Design the housing and cylinder of a pneumatic two-finger gripper: 6,000 a year, indoors, 0.7 MPa. Datum: bore axis at the base; X width, Y thickness, Z up, mm.

A 25 piston rises to Z 28.5. Its 14 rod runs in an 18 x 2.8 lip seal; the rod's slotted head stays above Z 45.8. A cover fills Z 2.7 to 7.1, on a 26 circlip above a 26 H9 x 1.5 register. Fingers 12 thick turn on 5 x 32 pins at X ±18, Z 54.8, 209 N each.

M6 threads: front X ±18, Z 30, passing M5 bolts; left Y ±11, Z 36.5; base (20, 11) and (−20, −11). Right side: M5 ports at Y ±10, Z 23.5; M6 x 0.75 needle valve at Y −10, Z 7.4, fed by the front port. T-slot switches (neck 5.2, chamber 6.7 x 3.3) enter both sides from below.

Two switch slots run the full height, so I extrude the section in 6063-T6, saw it and mill the rest. The block is 52 x 33.6 x 60.4 mm. Toward the wide faces the wall under pressure is at least 3.4 mm; hoop stress there is 0.7 x 13/3.4 = 2.7 MPa.

The bore is cut straight into the block and hard anodised for the sliding seals. A 20° cone at its mouth leads them in. A 26 mm relief keeps the edge of the lower air hole off the piston seal.

The finger slot is milled 12.1 mm wide, giving 0.075 mm of play once hard anodising has taken 0.025 mm, between cheeks 10.75 mm thick that hold both ends of each pin. A 28 mm round recess clears the rod's head. M3 threads from the sides take set screws that lock the pins.

A 2.5 mm riser, drilled from the base, joins the front port to the valve chamber. Its mouth is sized for a pressed 3 mm ball.

The part in build123d (millimetres):

```python
"""Body."""

from math import radians, tan
from build123d import *

M3, M5, M6 = 3, 5, 6
PITCH = {M3: 0.5, M5: 0.8, M6: 1.0}
DRILL_POINT = 140
MOUTH = 0.5  # countersink of the body's threads
EDGE = 0.3  # chamfer of edges and seats
SEAL_LEAD_ANGLE = 20  # cones that the cylinder's seals pass, ISO 3601-2
PIN_D, PIN_MOUTH_D = 5, 5.9
CHEEK_BORE_D = PIN_D + 0.05  # push fit; hard anodising takes 0.025 of it
BODY_W, BODY_T, BODY_H = 52, 33.6, 60.4
BODY_CORNER = 1
BAND_W, BAND_DEPTH, BAND_RAMP = 25.6, 0.4, 0.5
GROOVE_NECK_W, GROOVE_NECK_DEPTH, GROOVE_R = 5.2, 5.5, 0.35
GROOVE_W, GROOVE_H = 6.7, 3.3  # standard T-slot of magnetic cylinder switches, which clamp under its lips
GROOVE_DEPTH = GROOVE_NECK_DEPTH + GROOVE_H
SLOT_W, SLOT_DEPTH = 12.1, 14.2
SLOT_EDGE, SLOT_EDGE_R = 0.4, 0.8  # chamfer of its upright edges, and how that runs out above the floor
RECESS_D = 28  # as deep as the slot
SLOT_Z = BODY_H - SLOT_DEPTH
PIVOT_X, PIVOT_Z = 18, 54.8
SET_SCREW_Y = 12
FRONT_HOLE_X, FRONT_HOLE_Z = 18, 30  # screws go in 12 at most, short of the switch grooves
BOLT_WAY_D = 5.1  # the front threads' core hole runs on through the back for M5 bolts
SIDE_HOLE_Y, SIDE_HOLE_Z, SIDE_THREAD_L = 11, 36.5, 10
BASE_HOLE_X, BASE_HOLE_Y, BASE_THREAD_L = 20, 11, 12  # on the diagonal that clears the valve
DRILL_PAST = 2.5  # core hole beyond a blind thread
BORE_D, ROD_D = 25, 14
ROOF_Z, GUIDE_MOUTH = 28.5, 0.5
REGISTER_D, REGISTER_DEPTH = 26, 1.5  # 26 H9 locating recess in the base
REGISTER_BORE_D = REGISTER_D + 0.05  # hard anodising brings it to the middle of H9
CLIP_GROOVE_D = 27.2
CLIP_GROOVE_W = 1.3
LEAD_D, LEAD_Z = 26.2, REGISTER_DEPTH + CLIP_GROOVE_W  # the bore's mouth, wider than the fitted piston seal (25.8) and cover O-ring (25.6)
ROD_GROOVE_D, ROD_GROOVE_W, ROD_GROOVE_Z = 18, 3.2, 31  # JIS B 2401 P14 groove
PORT_Y, PORT_Z, PORT_THREAD_L = 10, 23.5, 5.5
ORIFICE_D = 1.6  # into each end of the bore
ORIFICE_L = 20  # from the side face
RISER_X, RISER_D = 15.5, 2.5  # from the base up through the needle chamber
RISER_L = PORT_Z + RISER_D / 2
LINK_L = BODY_W / 2 - RISER_X + RISER_D / 2  # from the front port into the riser
BALL_SEAT_D = 2.97
BALL_SEAT_L = 3
VALVE_Z = 7.4
RELIEF_D, RELIEF_Z, RELIEF_TOP = 26, 6.2, 8.5  # undercut that keeps the edge of the lower orifice off the piston seal as it goes in
VALVE_PITCH, VALVE_THREAD_L, CHAMBER_L = 0.75, 9.2, 12  # M6 x 0.75
VALVE_GLAND_D, VALVE_GLAND_L, VALVE_GLAND_EDGE = 6.3, 1.5, 0.2
UP = (Align.CENTER, Align.CENTER, Align.MIN)


def point_length(d):
    """Height of a drill's point."""
    return d / 2 / tan(radians(DRILL_POINT / 2))


def lead_length(step, angle=SEAL_LEAD_ANGLE):
    """Length of a seal's lead-in cone of that radial step."""
    return step / tan(radians(angle))


def half_section(*corners):
    """The half section (radius, z) of something round."""
    with BuildSketch(Plane.XZ) as section:
        Polygon(*corners, align=None)
    return section.sketch


def ring_section(inner_d, outer_d, z, width):
    """The half section of a square groove or flat ring that starts at z."""
    return half_section((inner_d / 2, z), (outer_d / 2, z), (outer_d / 2, z + width), (inner_d / 2, z + width))


def drilling(d, depth):
    """A drilled hole with its point, down from z = 0."""
    with BuildPart() as hole:
        revolve(half_section((0, 0), (0, -depth - point_length(d)), (d / 2, -depth), (d / 2, 0)), Axis.Z)
    return hole.part


def tapping(d, depth, mouth=MOUTH):
    """A blind coarse thread with its countersink and core hole, down from z = 0."""
    with BuildPart() as hole:
        revolve(half_section((0, 0), (0, -depth), (d / 2, -depth), (d / 2, -mouth), (d / 2 + mouth, 0)), Axis.Z)
        add(drilling(d - PITCH[d], depth + DRILL_PAST))
    return hole.part


def body_outline():
    """The outside of the extrusion: chamfered corners and a shallow band on each wide face."""
    with BuildSketch() as outline:
        Rectangle(BODY_W, BODY_T)
        chamfer(outline.vertices(), BODY_CORNER)
        for side in (-1, 1):
            face, floor = side * BODY_T / 2, side * (BODY_T / 2 - BAND_DEPTH)
            rim, foot = side * BAND_W / 2, side * (BAND_W / 2 - BAND_RAMP)
            Polygon((rim, face), (-rim, face), (-foot, floor), (foot, floor), align=None, mode=Mode.SUBTRACT)
    return outline.sketch


def body_section():
    """The whole extruded section, with a switch groove in each narrow side."""
    with BuildSketch() as section:
        add(body_outline())
        with PolarLocations(BODY_W / 2 - GROOVE_DEPTH, 2):
            Rectangle(GROOVE_DEPTH, GROOVE_NECK_W, align=(Align.MIN, Align.CENTER), mode=Mode.SUBTRACT)
            Rectangle(GROOVE_H, GROOVE_W, align=(Align.MIN, Align.CENTER), mode=Mode.SUBTRACT)
        fillet([v for v in section.vertices() if abs(v.Y) < GROOVE_W], GROOVE_R)
    return section.sketch


def on_side(side, y, z):
    """A place on the body's left (-1) or right (1) face, Z pointing out."""
    return Location((side * BODY_W / 2, y, z), (0, side * 90, 0))


def on_face(side, x, z):
    """A place on the body's front (-1) or back (1), Z pointing out."""
    return Location((x, side * BODY_T / 2, z), (-side * 90, 0, 0))


def on_base(x, y):
    """A place on the body's base, Z pointing out."""
    return Location((x, y, 0), (180, 0, 0))


def cylinder_wall():
    """The bore (radius, z) from the circlip's groove inward: lead-in, the cover's seat, relief, second lead-in, barrel."""
    r, mouth, relief = BORE_D / 2, LEAD_D / 2, RELIEF_D / 2
    return [(mouth, LEAD_Z), (r, LEAD_Z + lead_length(mouth - r)), (r, RELIEF_Z), (relief, RELIEF_Z + relief - r),
            (relief, RELIEF_TOP), (r, RELIEF_TOP + lead_length(relief - r)), (r, ROOF_Z)]


with BuildPart() as body:
    extrude(body_outline(), BODY_H)
    chamfer(body.edges().filter_by(Plane.XY), EDGE)
    extrude(body_section(), BODY_H, mode=Mode.INTERSECT)

    # Finger slot with broken edges, and the recess round the rod head
    with Locations((0, 0, SLOT_Z)):
        Box(BODY_W, SLOT_W, SLOT_DEPTH, align=UP, mode=Mode.SUBTRACT)
        Cylinder(RECESS_D / 2, SLOT_DEPTH, align=UP, mode=Mode.SUBTRACT)
    with BuildSketch(on_side(-1, 0, BODY_H), on_side(1, 0, BODY_H)):
        RectangleRounded(2 * SLOT_DEPTH, SLOT_W + 2 * SLOT_EDGE, SLOT_EDGE_R)
    extrude(amount=-SLOT_EDGE, taper=45, mode=Mode.SUBTRACT)

    # Register, cylinder bore and rod guide, then the grooves for circlip and rod seal
    revolve(half_section(
        (0, 0), (REGISTER_BORE_D / 2 + EDGE, 0), (REGISTER_BORE_D / 2, EDGE), (REGISTER_BORE_D / 2, LEAD_Z), *cylinder_wall(),
        (ROD_D / 2 + EDGE, ROOF_Z), (ROD_D / 2, ROOF_Z + EDGE), (ROD_D / 2, SLOT_Z - GUIDE_MOUTH), (ROD_D / 2 + GUIDE_MOUTH, SLOT_Z), (0, SLOT_Z),
    ), Axis.Z, mode=Mode.SUBTRACT)
    revolve(ring_section(BORE_D, CLIP_GROOVE_D, REGISTER_DEPTH, CLIP_GROOVE_W), Axis.Z, mode=Mode.SUBTRACT)
    revolve(ring_section(ROD_D, ROD_GROOVE_D, ROD_GROOVE_Z, ROD_GROOVE_W), Axis.Z, mode=Mode.SUBTRACT)

    # Pivot bores and their set screws
    with Locations(*[on_face(side, x, PIVOT_Z) for side in (-1, 1) for x in (-PIVOT_X, PIVOT_X)]):
        CounterSinkHole(CHEEK_BORE_D / 2, PIN_MOUTH_D / 2, BODY_T / 2, 90)
    with Locations(on_side(-1, SET_SCREW_Y, PIVOT_Z), on_side(1, -SET_SCREW_Y, PIVOT_Z)):
        CounterSinkHole(M3 / 2, M3 / 2 + MOUTH, BODY_W / 2 - PIVOT_X, 90)

    # Mounting threads in front, left side and base
    with Locations(on_face(-1, -FRONT_HOLE_X, FRONT_HOLE_Z), on_face(-1, FRONT_HOLE_X, FRONT_HOLE_Z)):
        CounterSinkHole(M6 / 2, M6 / 2 + MOUTH, BODY_T / 2, 90)
    with Locations(on_face(1, -FRONT_HOLE_X, FRONT_HOLE_Z), on_face(1, FRONT_HOLE_X, FRONT_HOLE_Z)):
        CounterSinkHole(BOLT_WAY_D / 2, BOLT_WAY_D / 2 + EDGE, BODY_T / 2, 90)
    with Locations(on_side(-1, -SIDE_HOLE_Y, SIDE_HOLE_Z), on_side(-1, SIDE_HOLE_Y, SIDE_HOLE_Z)):
        add(tapping(M6, SIDE_THREAD_L), mode=Mode.SUBTRACT)
    with Locations(on_base(BASE_HOLE_X, BASE_HOLE_Y), on_base(-BASE_HOLE_X, -BASE_HOLE_Y)):
        add(tapping(M6, BASE_THREAD_L), mode=Mode.SUBTRACT)

    # Ports, needle chamber and air ways
    with Locations(on_side(1, -PORT_Y, PORT_Z), on_side(1, PORT_Y, PORT_Z)):
        add(tapping(M5, PORT_THREAD_L), mode=Mode.SUBTRACT)
    with Locations(on_side(1, -PORT_Y, VALVE_Z)):
        CounterSinkHole(VALVE_GLAND_D / 2, VALVE_GLAND_D / 2 + VALVE_GLAND_EDGE, VALVE_GLAND_L, 90)
        Hole(M6 / 2, VALVE_THREAD_L)
        Hole((M6 - VALVE_PITCH) / 2, CHAMBER_L)
    with Locations(on_side(1, -PORT_Y, VALVE_Z), on_side(1, PORT_Y, PORT_Z)):
        Hole(ORIFICE_D / 2, ORIFICE_L)
    with Locations(on_side(1, -PORT_Y, PORT_Z)):
        add(drilling(RISER_D, LINK_L), mode=Mode.SUBTRACT)
    with Locations(on_base(RISER_X, -PORT_Y)):
        add(drilling(RISER_D, RISER_L), mode=Mode.SUBTRACT)
        CounterSinkHole(BALL_SEAT_D / 2, BALL_SEAT_D / 2 + EDGE, BALL_SEAT_L, 90)

result = body.part
```
